This part carries one side of an embroidery stand on a table or sofa. The datum is the hinge axis at its heel.

- **Upright:** 15 mm thick, 24 wide, ending in a central tongue 6.3 thick. It swings from 43 to 74 degrees above the foot. At 43 its shoulders land on a level face 12 above the axis, from 31 to 3 ahead of it. At 74 the tongue's end flat lands 14.25 from the axis, on a face falling 10 degrees rearward, up to 18 behind.
- **Bolt:** M6 x 25 carriage bolt with a square neck, pulling 1,090 N. Outside sit a 1.6 washer and a knob that sweeps a radius of 21.1; allow 6 of thread.
- **Load:** the stand weighs 10 N, centred 200 ahead (upright low) or 95 ahead (upright high). A hand adds 20 N, at worst 398 ahead or 48 behind respectively.

Used indoors. 6,000 a year, for left and right.

The foot must grip the tongue, stop it at both ends and keep the stand upright. It is beech strip, 15 thick and 34 high, routed with the grain lengthwise.

The axis is 22 above the sole, so the knob clears the table by 0.9. A saw cuts the 6.5 slot and leaves two 4.25 cheeks that bend onto the tongue. The slot's sloping floor is the rear stop; it is 4.2 thick at its end and relies on the table below. Square 5.9 seats in both cheeks hold the bolt's neck, so one piece serves either side.

The sole is relieved by 3 between heel and toe pads. It bears to 34 behind the axis, which leaves the rear load a lever of only 14. In front it reaches 350 and bears to 341, where the hand's 20 N x 57 mm = 1.1 N m stays below the weight's 10 N x 141 mm = 1.4. A foot 18 shorter would bear to 323. There the hand's 20 N x 75 mm = 1.5 N m exceeds the weight's 10 N x 123 mm = 1.2, so with the upright low the stand would tip at about 16 N, 4 N short of the hand's load.

CAD program (FreeCAD, mm):

```python
"""Foot. The hinge is the origin, and the toe points to -x."""

import math
import FreeCAD as App
import Part
from FreeCAD import Vector

STRIP_T, EDGE_R = 15, 2  # planed strip of feet, uprights and side bars, and the rounding of its edges
HOLE_D = 6.5  # clearance for M6
FOOT_REACH, FOOT_H, TOE_R = 350, 34, 9  # the reach is from hinge to toe
TOE_PAD, HEEL_PAD = 46, 38  # from the toe and from the hinge; between these pads the sole is relieved
RELIEF, RAMP_L, RAMP_R = 3, 12, 20
HINGE_H = 22  # high enough for the knob to turn above the table
HEEL_REACH, HEEL_FLAT, HEEL_SLOPE, HEEL_R = 40, 12, 35, 6  # behind the hinge the top runs on flat, then slopes to the heel
SLOT_W = 6.5
SLOT_R = 62.5  # the fork ends in the arc of its saw
FLOOR_SLOPE, FLOOR_START, FLOOR_END = 10, 3, 19  # the fork's floor, the leg's rear stop, runs from ahead of the hinge to behind it
NECK_SEAT, NECK_R = 5.9, 1  # grips the square neck of an M6 DIN 603 bolt in either cheek
UPRIGHT_W = 24
LEAN = 43  # angle of the shoulders' front mitre, and of the upright to the foot as it stands
RISE = 31  # so much higher the tongue's tail lands flat on the fork's floor, while the frame is still well over the feet
TAIL = 2.5  # the tongue's round end is centred so far past the hinge, and runs out in the tail's flat
FOOT_TOP = FOOT_H - HINGE_H  # from the hinge
TAIL_ANGLE = LEAN + RISE - FLOOR_SLOPE  # of the tail's flat to the upright's length
FLOOR_DEPTH = UPRIGHT_W / 2 + TAIL * math.sin(math.radians(TAIL_ANGLE))  # from the hinge


def cross_edges(shape, x_min, x_max):
    """Edges across the strip's thickness, between two x positions."""
    return [e for e in shape.Edges if abs(e.CenterOfMass.z) < 1 and x_min < e.CenterOfMass.x < x_max]


toe, top, sole = -FOOT_REACH, FOOT_TOP, -HINGE_H
heel_top = top - (HEEL_REACH - HEEL_FLAT) * math.tan(math.radians(HEEL_SLOPE))
points = [(HEEL_FLAT, top), (toe, top), (toe, sole), (toe + TOE_PAD, sole), (toe + TOE_PAD + RAMP_L, sole + RELIEF),
          (-HEEL_PAD - RAMP_L, sole + RELIEF), (-HEEL_PAD, sole), (HEEL_REACH, sole), (HEEL_REACH, heel_top)]
outline = Part.makePolygon([Vector(x, y, -STRIP_T / 2) for x, y in points + points[:1]])
foot = Part.Face(outline).extrude(Vector(0, 0, STRIP_T))
foot = foot.makeFillet(HEEL_R, cross_edges(foot, 0, HEEL_REACH + 1))
foot = foot.makeFillet(RAMP_R, cross_edges(foot, toe + TOE_R, 0))
foot = foot.makeFillet(TOE_R, cross_edges(foot, toe - 1, toe + 1))
foot = foot.makeFillet(EDGE_R, [e for e in foot.Edges if abs(abs(e.CenterOfMass.z) - STRIP_T / 2) < 0.001])

hole = Part.makeCylinder(HOLE_D / 2, STRIP_T, Vector(0, 0, -STRIP_T / 2))
neck = Part.makeBox(NECK_SEAT, NECK_SEAT, STRIP_T, Vector(-NECK_SEAT / 2, -NECK_SEAT / 2, -STRIP_T / 2))
neck = neck.makeFillet(NECK_R, cross_edges(neck, -NECK_SEAT, NECK_SEAT))

# the fork: the saw's arc, the floor, and the open heel
z = -SLOT_W / 2
floor_start = Vector(-FLOOR_START, -FLOOR_DEPTH, z)
arc_top = Vector(-FLOOR_START, 2 * SLOT_R - FLOOR_DEPTH, z)
sides = Part.makePolygon([
    floor_start,
    Vector(SLOT_R - FLOOR_START, -FLOOR_DEPTH, z),
    Vector(SLOT_R - FLOOR_START, 2 * SLOT_R - FLOOR_DEPTH, z),
    arc_top,
])
arc = Part.Arc(arc_top, Vector(-FLOOR_START - SLOT_R, SLOT_R - FLOOR_DEPTH, z), floor_start).toShape()
fork = Part.Face(Part.Wire(sides.Edges + [arc])).extrude(Vector(0, 0, SLOT_W))
fork.rotate(Vector(0, 0, 0), Vector(0, 0, 1), -FLOOR_SLOPE)
heel = Part.makeBox(HEEL_REACH, FOOT_H, SLOT_W, Vector(FLOOR_END, sole, -SLOT_W / 2))

result = foot.cut(hole).cut(neck).cut(fork.fuse(heel).removeSplitter()).removeSplitter()
Part.show(result)
```
